Background: a cart's deck is an open shell that overhangs the column. This part closes it from below and leads down to the column.

Datum: column centre, y to the rear, heights from the floor, mm.
- Deck rim at 755: x ±198, y −392 to 325. Each corner is cut back 72 across and 110 along, and rounded by 70 and 110.
- Column: 328 × 444, corner radius 30, top edge at 722. Cover that edge.
- Keep the space above the column open for posts and cables, at least 350 × 460 at the rim.
- The deck's emergency stop hangs down to 750 at (168, 115), 22 across; clear it.
- A docking block of 60 × 60, centred at (0, −295), passes up through.
- Two 12 mm pins may poke up at (±58, −282), and a sensor lead passes at (−104, −282).
- The docking tongue's top is at 750; stay above it there.
- 40 a year, wipeable, flame-retardant.

It is a wide flange with a shallow funnel under it, which suits pressure forming in 3 mm ABS V0. I form it upside down, then trim and open the flange on the router.

The flange follows the deck's outline and lies at 752 to 755 mm. That leaves 2 mm above the docking tongue and a flat face to bond to the deck's rim, which is only 3 mm wide.

The funnel starts at 712 mm, so it laps the column's top edge by 10 mm with a gap of 1 to 2 mm. Its lower wall leans out 4 mm in 36, about 6°, which is ample draft. Above 738 mm it flares at 45° to an opening of 370 × 486 mm. At 750 mm it is 360 mm wide, which leaves 1 mm beside the emergency stop.

The docking block gets a 64 × 64 mm window, 2 mm clear all round. The pins get 20 mm holes and the sensor lead a 12 mm hole.

The part in build123d (millimetres):

```python
"""Deck tray."""

import functools
from build123d import *

TOP_Z = 712
COLUMN_X = 164
COLUMN_Y = 222
COLUMN_R = 30
COVER_T = 3
DECK_RIM = 755
DECK_X = 198
DECK_FRONT = -392
DECK_REAR = 325
DECK_CUT = (72, 110)
TRAY_KNEE, TRAY_FLARE = 735, 17
PAD_W = 60
PAD_Y = (-325, -265)
DOCK_X = 58
DOCK_Y = -282
DOCK_LEAD_AT = (-104, -282)
PZ = (0, 0, 1)
NZ = (0, 0, -1)
STANDING = (Align.CENTER, Align.CENTER, Align.MIN)


def facing(at, along):
    """A place whose z points along the given way."""
    return Plane(origin=at, z_dir=along).location


def outline(*points):
    """A sketch through the points; a third number rounds that corner."""
    with BuildSketch(mode=Mode.PRIVATE) as sketch:
        with BuildLine():
            Polyline(*[p[:2] for p in points], close=True)
        make_face()
        for p in points:
            if len(p) > 2 and p[2]:
                fillet(sketch.vertices().sort_by_distance((p[0], p[1], 0))[0], p[2])
    return sketch.sketch


def oblong(x0, x1, y0, y1, r=0):
    return outline((x0, y0, r), (x1, y0, r), (x1, y1, r), (x0, y1, r))


def prism(sketch, start, end, plane=Plane.XY, mode=Mode.ADD):
    extrude(plane.offset(start) * sketch, amount=end - start, dir=plane.z_dir, mode=mode)


def block(x0, x1, y0, y1, z0, z1, r=0, mode=Mode.ADD):
    prism(oblong(x0, x1, y0, y1, r), z0, z1, mode=mode)


def boss(at, along, d, length, mode=Mode.ADD):
    with Locations(facing(at, along)):
        Cylinder(d / 2, length, align=STANDING, mode=mode)


def bore(at, along, d, depth):
    boss(at, along, d, depth, Mode.SUBTRACT)


def lofted(*rows):
    """A ruled solid through (z, sketch) rows."""
    return Solid.make_loft([(Pos(0, 0, z) * sketch).face().outer_wire() for z, sketch in rows], ruled=True)


PAD_WINDOW = (-PAD_W / 2 - 2, PAD_W / 2 + 2, PAD_Y[0] - 2, PAD_Y[1] + 2)


def deck_outline(inset):
    x, front, rear, (cut_x, cut_y) = DECK_X - inset, DECK_FRONT + inset, DECK_REAR - inset, DECK_CUT
    half = [(DECK_X - cut_x - 0.55 * inset, front, 70 - inset), (x, DECK_FRONT + cut_y + 0.3 * inset, 110 - inset),
            (x, DECK_REAR - cut_y - 0.3 * inset, 110 - inset), (DECK_X - cut_x - 0.55 * inset, rear, 70 - inset)]
    return outline(*half, *[(-px, py, r) for px, py, r in reversed(half)])


@functools.cache
def tray_body(wall):
    """What the tray encloses, grown by its wall."""
    def ring(out):
        return oblong(-COLUMN_X - out, COLUMN_X + out, -COLUMN_Y - out, COLUMN_Y + out, COLUMN_R + out)
    crease = 0.41 * wall
    return lofted((TOP_Z - 10, ring(wall)), (TRAY_KNEE + COVER_T - 1.2 * crease, ring(4 + 0.95 * wall)), (DECK_RIM - wall, ring(4 + TRAY_FLARE + crease)))


def make_ring(inner, outer, length):
    with BuildPart() as part:
        Cylinder(outer / 2, length, align=STANDING)
        bore((0, 0, 0), PZ, inner, length)
    return part.part


ring = functools.cache(make_ring)

with BuildPart() as part:
    add(tray_body(COVER_T))
    prism(deck_outline(0), DECK_RIM - COVER_T, DECK_RIM)
    add(tray_body(0), mode=Mode.SUBTRACT)
    split(bisect_by=Plane.XY.offset(TOP_Z))
    block(*PAD_WINDOW, DECK_RIM - COVER_T, DECK_RIM, 6, Mode.SUBTRACT)
    for (x, y), d in (((-DOCK_X, DOCK_Y), 20), ((DOCK_X, DOCK_Y), 20), (DOCK_LEAD_AT, 12)):  # for the docking pins' points and the sensor's lead
        bore((x, y, DECK_RIM), NZ, d, COVER_T)

result = part.part
```
